Design the lower half of a small gearbox that is also the deck of a ball toy. Datum: the ball's lowest point and upright axis, mm.

- Below: a flat roof at z 28.45 with screw bosses at (±19.4, -17.6), (-11.5, 27.6), (18, 27.6). Foam pads on the ballast, at y ±20, need pressing down to that level. A loose door nut lies at (-32.6, 0).
- Motor: 20.1 wide, 15.1 high, 25 long, axis along x at y 12.8, z 36.2, front face x -3.8; end bosses 6.1 and 10 across. Two terminals on the rear end, 6.6 to each side of the axis, 3 long; their leads, 0.9 thick, run over the deck to the circuit board and need holding.
- Gear pin 2 x 18 at (-12.5, 2.75), foot z 29.3; its wheel runs from z 34.9.
- Acetal spindle on the axis, foot 3.7 across at z 29.8, 50 rpm, greased.
- Cover: lid z 47.2 to 48.3, with a guard above; screws on radius 30 at 75°, 150°, 290°.
- Circuit board: underside z 35.5, screws at (-21, -10.5), (1, -27.8), pressed with 30 N at (-31, 0).
- All screws: tapping, 2.2 x 6.5, except the door's, which is M2.5 like its nut.

Falls put 30 N on the cover. 50,000 a year.

The spindle turns slowly under a light load, so it can run in the plastic itself. I mould the base in nylon, PA6, and need no bushes. The spindle's bore is 3.85 mm for the 3.7 mm foot. It and the pin's hole are formed in one mould half, which holds their distance.

The deck is 1.35 mm thick and spreads over the ballast to squeeze the pads. The case walls are 1.2 to 1.3 mm thick and stop at the motor's axis, so the motor drops in from above. A window of 25.2 x 15.7 mm lets the can sink through the deck to 0.2 mm above the roof.

The pin stands 5.5 mm deep between three crush ribs, which grip it without a close bore.

Three hollow posts rise to z 49.1, through the lid, and locate cover and guard. Fins beside them carry the lid at z 47.2. Two posts are tied to the case by webs in a V. A tube at (-32.6, 0) shuts the nut in and supports the board next to the press.

The model, in CadQuery:

```python
"""Gearbox base. z = 0 is the ball's lowest point, as for the cover and the guard."""

import math
import cadquery as cq

DRAFT = 0.6
RIB = 1.1
ROOT_FILLET = 0.4
PILOT_D, CLEAR_D, BOSS_D = 1.75, 2.4, 4.4
BOSS_SOCKET = 0.8
ROOF_Z = 28.45
EAR_X = -32.6
M25_CLEAR = 2.7
MOTOR_L = 25
MOTOR_TAB_Y = 6.6
MOTOR_BOSS_D = 6.1
MOTOR_REAR_D = 10
MOTOR_X, MOTOR_Y, MOTOR_Z = -3.8, 12.8, 36.2
WORM_MODULE = 0.5
SPUR_MODULE = 0.6
WHEEL_TEETH, PINION_TEETH, OUTPUT_TEETH, PINION_SHIFT = 30, 12, 30, 0.3
WORM_PITCH_D = 5
WORM_SPREAD = 0.05
CRUSH_RIBS, CRUSH = 3, 0.1  # crush ribs in the gear pin's hole, and their interference
WHEEL_T = 2.6
FOOT_JOURNAL_D = 3.7
PIN_D = 2
PIN_Z = 29.3
RUNNING_PLAY = 0.15
LEAD_IN = 0.3
WHEEL_Z = MOTOR_Z - WHEEL_T / 2
BOX_FLOOR_Z, BOX_LID_Z, BOX_TOP_Z, BOX_WALL = 29.8, 47.2, 48.3, 1.3
BOX_OUTLINE = ((22.6, 1.3, 2), (22.6, 24.3, 2), (-22.8, 24.3, 16), (-22.8, -11.8, 16), (11.8, -11.8, 11), (11.8, 1.3, 1))  # x, y, corner radius
BASE_SCREWS = ((-19.4, -17.6), (19.4, -17.6), (-11.5, 27.6), (18, 27.6))  # by the ends of the ballast pockets
WING_Y, WING_CORNER, WING_RIBS_X, WING_RIB_H, LUG_D = -26, 11, (-8, -1), 2, 6.8  # the base's wing over the larger ballast stack
POST_R, POST_ANGLES, POST_CORE_Z = 30, (75, 150, 290), 41.5  # three posts take cover and guard
BRACE_L, BRACE_SPREAD = 8, 32  # a V of webs ties each of the two near posts to the case
LOWER_BEARING_Z = 32.3
MOTOR_WINDOW_W = 15.7
MOTOR_PLAY = 0.2
MOTOR_STOP_X = MOTOR_X - RIB / 2 - 1.5 * MOTOR_PLAY  # the rib in front of the can
BOARD_Z = 35.5
BOARD_SCREWS = ((-21, -10.5), (1, -27.8))
CLIP_L, CLIP_SLOT, CLIP_H = 2, 0.85, 2.8  # forks that pinch the leads
CLIPS = (((17.5, -9.5, BOX_FLOOR_Z), 235), ((8, -19.5, BOX_FLOOR_Z), 200))  # foot and heading


def polar(radius, angle):
    return radius * math.cos(math.radians(angle)), radius * math.sin(math.radians(angle))


POSTS = [polar(POST_R, angle) for angle in POST_ANGLES]
WHEEL_Y = MOTOR_Y - (WORM_PITCH_D + WORM_MODULE * WHEEL_TEETH) / 2 - WORM_SPREAD
OUTPUT_SPAN = SPUR_MODULE * ((PINION_TEETH + OUTPUT_TEETH) / 2 + PINION_SHIFT)
WHEEL_AT = (-math.sqrt(OUTPUT_SPAN**2 - WHEEL_Y**2), WHEEL_Y)


def flare(root, end):
    """What the draft adds to each side between the free end and the root."""
    return abs(end - root) * math.tan(math.radians(DRAFT))


def post(d, root, end, at=(0, 0)):
    """A drafted boss or core pin from the height root to its free end, where it is d across."""
    return cq.Solid.makeCone(d / 2 + flare(root, end), d / 2, abs(end - root), cq.Vector(*at, root), cq.Vector(0, 0, end - root))


def drafted(outline, root, end, edge=0):
    """A drafted wall from the height root, where it has this outline, to its free end with a rounded edge."""
    wall = outline.extrude(abs(end - root), taper=DRAFT)
    if edge:
        wall = wall.faces(">Z").edges().fillet(edge)
    if end < root:
        wall = wall.mirror("XY")
    return wall.translate((0, 0, root))


def block(length, width, root, end, at=(0, 0), turn=0):
    """A drafted rib or pocket, length x width at its free end."""
    growth = 2 * flare(root, end)
    outline = cq.Workplane("XY").rect(length + growth, width + growth)
    return drafted(outline, root, end).rotate((0, 0, 0), (0, 0, 1), turn).translate((*at, 0))


def lead_in(d, mouth, way, at=(0, 0)):
    """The countersink at the mouth of a hole that runs up (1) or down (-1)."""
    return cq.Solid.makeCone(d / 2 + LEAD_IN, d / 2 - LEAD_IN, 2 * LEAD_IN, cq.Vector(*at, mouth), cq.Vector(0, 0, way))


def clip(foot, turn):
    """An upright fork for a pair of wires."""
    at, z = foot[:2], foot[2]
    return block(CLIP_L, CLIP_SLOT + 2 * RIB, z, z + CLIP_H, at, turn).cut(block(2 * CLIP_L, CLIP_SLOT, z + CLIP_H, z, at, turn))


def box_outline(inset):
    face = cq.Face.makeFromWires(cq.Wire.makePolygon([cq.Vector(x, y) for x, y, _ in BOX_OUTLINE], close=True))
    for x, y, radius in BOX_OUTLINE:
        corner = min(face.Vertices(), key=lambda v: (v.Center() - cq.Vector(x, y)).Length)
        face = face.fillet2D(radius, [corner])
    return cq.Workplane("XY").newObject(face.outerWire().offset2D(-inset)).toPending()


def lug(at, reach=12):
    """An ear that reaches so far from a screw toward the ball's axis."""
    angle = math.degrees(math.atan2(at[1], at[0]))
    middle = polar(math.hypot(*at) - reach / 2, angle)
    return (
        cq.Workplane("XY", origin=(*middle, ROOF_Z))
        .slot2D(reach + LUG_D, LUG_D, angle)
        .extrude(BOX_FLOOR_Z - ROOF_Z)
    )


def motor_seats():
    """Room for the motor's two bosses and its terminals, half in each part of the case."""
    seats = block(5, 2 * MOTOR_TAB_Y + 1.6, MOTOR_Z, MOTOR_Z - 1.4, (MOTOR_X + MOTOR_L, MOTOR_Y))
    for x, d in ((MOTOR_X, MOTOR_BOSS_D), (MOTOR_X + MOTOR_L, MOTOR_REAR_D)):
        seats = seats.union(cq.Workplane("YZ", origin=(x, MOTOR_Y, MOTOR_Z)).circle(d / 2 + 0.05).extrude(2.5, both=True))
    return seats


post_top = BOX_TOP_Z + BOSS_SOCKET

base = box_outline(-0.3).extrude(BOX_FLOOR_Z - ROOF_Z).translate((0, 0, ROOF_Z))
wing = (
    cq.Workplane("XY", origin=(0, (WING_Y + MOTOR_Y) / 2, ROOF_Z))
    .rect(2 * (BOX_OUTLINE[0][0] + 0.3), MOTOR_Y - WING_Y)
    .extrude(BOX_FLOOR_Z - ROOF_Z)
    .edges("|Z")
    .fillet(WING_CORNER)
)
base = base.union(wing)
for at in (*BASE_SCREWS, *POSTS, *BOARD_SCREWS, (EAR_X, 0)):
    base = base.union(lug(at))

base = base.union(drafted(box_outline(0.06 - flare(BOX_FLOOR_Z, MOTOR_Z)), BOX_FLOOR_Z, MOTOR_Z))
for at, angle in zip(POSTS[:2], POST_ANGLES):
    for turn in (angle - BRACE_SPREAD, angle + BRACE_SPREAD):
        dx, dy = polar(BRACE_L / 2, turn)
        base = base.union(block(BRACE_L, RIB, ROOF_Z, MOTOR_Z, (at[0] - dx, at[1] - dy), turn))
base = base.cut(drafted(box_outline(BOX_WALL + 0.02 - flare(MOTOR_Z, BOX_FLOOR_Z)), MOTOR_Z, BOX_FLOOR_Z, ROOT_FILLET))
for x in WING_RIBS_X:
    base = base.union(block(RIB, 14, BOX_FLOOR_Z, BOX_FLOOR_Z + WING_RIB_H, (x, WING_Y + 8)))

# the motor lies in a window of the floor, between a rib and the end wall
base = base.union(block(RIB + 0.1, 15.5, BOX_FLOOR_Z, MOTOR_Z, (MOTOR_STOP_X, MOTOR_Y + 3)))
window = cq.Workplane("XY", origin=(MOTOR_X + (MOTOR_L - MOTOR_PLAY) / 2, MOTOR_Y, ROOF_Z)).box(
    MOTOR_L + MOTOR_PLAY, MOTOR_WINDOW_W, BOX_FLOOR_Z + ROOT_FILLET - ROOF_Z, centered=(True, True, False)
)
base = base.cut(window).cut(motor_seats())

# the gear pin's post and the spindle's foot bearing
base = base.union(post(BOSS_D, BOX_FLOOR_Z, WHEEL_Z - 0.05, WHEEL_AT))
pin_plane = cq.Workplane("XY", origin=(*WHEEL_AT, PIN_Z))
pin_hole = pin_plane.circle((PIN_D - 0.02) / 2).extrude(WHEEL_Z - PIN_Z)
crush_ribs = (
    cq.Workplane("XY", origin=(*WHEEL_AT, PIN_Z))
    .polygon(CRUSH_RIBS, (PIN_D - CRUSH) / math.cos(math.pi / CRUSH_RIBS))
    .extrude(WHEEL_Z - PIN_Z)
)
base = base.cut(pin_hole.intersect(crush_ribs))
base = base.cut(lead_in(PIN_D, WHEEL_Z - 0.05, -1, WHEEL_AT))
base = base.union(post(FOOT_JOURNAL_D + 2 * BOX_WALL, BOX_FLOOR_Z, LOWER_BEARING_Z))
base = base.cut(post(FOOT_JOURNAL_D + RUNNING_PLAY, LOWER_BEARING_Z, BOX_FLOOR_Z))
base = base.cut(lead_in(FOOT_JOURNAL_D + RUNNING_PLAY, LOWER_BEARING_Z, -1))

# hollow posts locate the cover, which lies on their fins
for at, angle in zip(POSTS, POST_ANGLES):
    base = base.union(cq.Workplane(obj=post(BOSS_D, BOX_FLOOR_Z, post_top, at)).edges(">Z").chamfer(LEAD_IN))
    base = base.union(block(RIB - 0.1, LUG_D - 0.7, BOX_FLOOR_Z, BOX_LID_Z, at, angle))
    base = base.cut(post(PILOT_D - 0.1, post_top, POST_CORE_Z, at))
    base = base.cut(post(CLEAR_D, ROOF_Z, POST_CORE_Z, at))

# the board lies on two bosses and, under its switch, on the tube that keeps the door's nut in
for at, d, bore in (*[(at, BOSS_D, PILOT_D - 0.1) for at in BOARD_SCREWS], ((EAR_X, 0), M25_CLEAR + 2 * RIB + 0.2, M25_CLEAR)):
    base = base.union(post(d, BOX_FLOOR_Z, BOARD_Z, at))
    base = base.cut(post(bore, BOARD_Z, ROOF_Z, at))
base = base.cut(
    cq.Workplane("XY", origin=(0, 0, ROOF_Z))
    .pushPoints(BASE_SCREWS)
    .circle(CLEAR_D / 2)
    .extrude(BOX_FLOOR_Z - ROOF_Z)
)
for foot, turn in CLIPS:
    base = base.union(clip(foot, turn))

result = base
```
